In a snake robot's joint, this part carries the undriven pivot and most of the face to which the next module bolts. All sizes are in mm from the joint axis: x toward the next module, y along the axis, z up.

- Pivot: an M3 screw on the axis, driven from outside, clamps a bush 7 across against this part at y = 23.2.
- Servo: its case ends at y = 18.6, behind the pivot, so no tool reaches in. One corner comes to x = 27.2 at z = -16.
- Servo carrier: lies against this part at y = -6, with M3 screws at x = 28, z = 13.5 and -29.
- Next module: face at x = 35, z from -33 to 19. This part supplies it from y = -6 upward, with M3 holes at y = 15, z = 8 and -22.
- Loads: 0.40 N m between carrier and end face; 17 N pull along the chain.
- Needed: 120 a year, for dry rooms.

The pivot's face and the carrier's seat have to be parallel, and the end face square to both. One strip of 2 mm aluminium 5052, laser cut and bent twice, gives all three without tooling. The waste of the windows and the notch has to stay in on bridges until both bends are made: between notch and window the strip is only 9.8 mm wide in the flat, and would drop into the 12 mm die that is usual for this sheet.

The pivot nut decides the idle cheek. Between its inner face at y = 21.2 and the servo there are 2.6 mm. A plain M3 nut is 2.4 mm thick and nothing could hold it. The cheek therefore has a 4.2 mm hole for a self-clinching nut, pressed in before assembly.

That cheek is an open triangle of bars about 4 mm wide, ending in a 23 mm disc, since it carries only part of the 17 N pull.

On the carrier's side a full cheek would run into the servo. Two short tabs are enough to hold the tie screws, and the notch between them stops at x = 27.8, which clears the case's corner by 0.6 mm. The pivot and screw holes are drilled in one jig after bending, so that they agree with the carrier.

The part in CadQuery (millimetres):

```python
"""Body frame: idle cheek, the larger part of the end plate, and the short cheek that the carrier bolts to."""

import math
import cadquery as cq

SHEET = 2
BEND_R = 2                       # inside radius of all bends
BEND = SHEET + BEND_R            # a bend's reach from the outer face
SIDE = 52                        # end plates are square
HALF = SIDE / 2
MID = -7                         # middle of the end plates: the axis lies high
TOP, BOTTOM = MID + HALF, MID - HALF
BODY_L = 35
CORNER_R = 1
M3_CLEAR = 3.4
M3_CLOSE = 3.2
COUPLING = 30                    # square of M3 holes: modules join in line or turned 90 degrees
WINDOW_ARM, WINDOW_SPAN = 20, 42  # cross-shaped window of the end plates
BLOCK_R = 3                      # the corner blocks that it leaves round the M3 holes
WEB = 2.1                        # flat between a window and a bend
DISC_R = 11.5                    # cheeks
NECK, NECK_X = 10, 18            # half height of the neck, and where the bars kink
BAR = 4
RISE_TOP, RISE_BOTTOM = 1.5, 5   # the cheeks' slopes run on through the bend
EAR_IN = 7                       # corner holes of the idle cheek, from the end face: spare, no screw uses them on this part
EAR_Z = (12.5, -19)
WINDOW_IN = 7                    # cheek window, from the end face
WINDOW_Z = (9.5, -17)
WINDOW_X = 11
IDLE_GAP = 0.8
IDLE_Y = HALF - SHEET - IDLE_GAP  # outer face of the body's idle cheek
CLINCH_HOLE = 4.2                # for a self-clinching nut M3
HORN_TOP = 16
CARRIER_Y = -HALF + SHEET + HORN_TOP  # face of the carrier that takes the lugs
TIE_X, TIE_Z = 28, (13.5, -29)   # bolts between carrier and body frame
TAB_X, TAB_NOTCH_X, TAB_NOTCH_Z = 24, 27.8, (6, -25)  # short cheek of the body frame
COUPLING_HOLES = [(u * COUPLING / 2, v * COUPLING / 2) for v in (1, -1) for u in (1, -1)]


def side(y):
    """Workplane across the axis at y, facing -y; its x and y are x and z."""
    return cq.Workplane("XZ", origin=(0, y, 0))


def end(x):
    """Workplane across the body at x, facing +x, with its origin in the middle of the end plates."""
    return cq.Workplane("YZ", origin=(x, 0, MID))


def cheek(y, length):
    """Open triangle from the disc on the axis to the bend; the end face lies at x = length."""
    inner, neck = length - WINDOW_IN, NECK - BAR
    window = (
        side(y)
        .polyline([(WINDOW_X, neck), (WINDOW_X, -neck), (NECK_X + 1.5, -neck), (inner, WINDOW_Z[1]),
                   (inner, WINDOW_Z[0]), (NECK_X + 1, neck)])
        .close()
        .extrude(SHEET)
        .edges("|Y")
        .fillet(CORNER_R)
    )
    return (
        side(y)
        .polyline([(0, NECK), (0, -NECK), (NECK_X, -NECK), (length - BEND, BOTTOM + RISE_BOTTOM),
                   (length - BEND, TOP - RISE_TOP), (NECK_X, NECK)])
        .close()
        .extrude(SHEET)
        .union(side(y).circle(DISC_R).extrude(SHEET))
        .edges("|Y")
        .filter(lambda e: 0 < e.Center().x < NECK_X + 0.01 and abs(abs(e.Center().z) - NECK) < 0.01)
        .fillet(BAR)
        .cut(window)
    )


def body_plate(x, y0, y1):
    """The flat of the end plate from y0 to y1, less its part of the cross-shaped window."""
    arm, span = WINDOW_ARM / 2, WINDOW_SPAN / 2
    w0, w1 = y0 + WEB, y1 - WEB
    window = (
        end(x)
        .polyline([(w0, -span), (arm, -span), (arm, -arm), (w1, -arm),
                   (w1, arm), (arm, arm), (arm, span), (w0, span)])
        .close()
        .extrude(SHEET)
        .edges("|X and (not (<Y or >Y or <Z or >Z))")
        .fillet(BLOCK_R)
        .edges("|X and (<Y or >Y or <Z or >Z)")
        .fillet(CORNER_R)
    )
    return end(x).center((y0 + y1) / 2, 0).rect(y1 - y0, SIDE).extrude(SHEET).cut(window)


def bend(x, y, way_x, way_y, rise_top=0, rise_bottom=0):
    """A quarter bend that rounds the outer corner x, y between an end plate (facing way_x) and a cheek (facing way_y).
    Its ends draw in by the rises on the way from the plate to the cheek."""
    cx, cy = x - way_x * BEND, y - way_y * BEND
    s = math.sqrt(0.5)
    corner = (
        cq.Workplane("XY", origin=(cx, cy, BOTTOM))
        .moveTo(way_x * BEND_R, 0)
        .lineTo(way_x * BEND, 0)
        .threePointArc((way_x * BEND * s, way_y * BEND * s), (0, way_y * BEND))
        .lineTo(0, way_y * BEND_R)
        .threePointArc((way_x * BEND_R * s, way_y * BEND_R * s), (way_x * BEND_R, 0))
        .close()
        .extrude(SIDE)
    )
    for z, rise in ((TOP, -rise_top), (BOTTOM, rise_bottom)):
        if rise:
            r0, r1 = BEND - 1.5 * SHEET, BEND + SHEET / 2
            sections = []
            for degrees in range(-15, 106, 15):
                out_x = way_x * math.cos(math.radians(degrees))
                out_y = way_y * math.sin(math.radians(degrees))
                edge = z + rise * degrees / 90
                far = edge - math.copysign(2 * BEND, rise)
                low, high = min(edge, far), max(edge, far)
                sections.append(cq.Wire.makePolygon(
                    [cq.Vector(cx + r * out_x, cy + r * out_y, h)
                     for r, h in ((r0, low), (r1, low), (r1, high), (r0, high))],
                    close=True))
            corner = corner.cut(cq.Workplane(obj=cq.Solid.makeLoft(sections)))
    return corner


BODY_FLAT = (CARRIER_Y + SHEET + BEND, IDLE_Y - BEND)


def tabs(y):
    """Short cheek of the body frame: two tabs, notched for the servo."""
    return (
        side(y)
        .polyline([(BODY_L - BEND, BOTTOM), (BODY_L - BEND, TOP), (TAB_X, TOP - 3), (TAB_X, TAB_NOTCH_Z[0] + 3),
                   (TAB_NOTCH_X, TAB_NOTCH_Z[0]), (TAB_NOTCH_X, TAB_NOTCH_Z[1] + 3), (TAB_X, TAB_NOTCH_Z[1] - 1),
                   (TAB_X, BOTTOM)])
        .close()
        .extrude(-SHEET)
        .edges("|Y")
        .filter(lambda e: e.Center().x < BODY_L - BEND - 0.01)
        .fillet(CORNER_R)
    )


frame = (
    body_plate(BODY_L - SHEET, *BODY_FLAT)
    .union(bend(BODY_L, IDLE_Y, 1, 1, RISE_TOP, RISE_BOTTOM))
    .union(cheek(IDLE_Y, BODY_L))
    .union(bend(BODY_L, CARRIER_Y + SHEET, 1, -1))
    .union(tabs(CARRIER_Y + SHEET))
)

result = (
    frame
    .copyWorkplane(end(BODY_L))
    .pushPoints([p for p in COUPLING_HOLES if p[0] > 0])
    .hole(M3_CLEAR, SHEET)
    .copyWorkplane(side(IDLE_Y - SHEET))
    .pushPoints([(0, 0)])
    .hole(CLINCH_HOLE, SHEET)
    .copyWorkplane(side(IDLE_Y - SHEET))
    .pushPoints([(BODY_L - EAR_IN, z) for z in EAR_Z])
    .hole(M3_CLOSE, SHEET)
    .copyWorkplane(side(CARRIER_Y + SHEET))
    .pushPoints([(TIE_X, z) for z in TIE_Z])
    .hole(M3_CLOSE, SHEET)
)
```
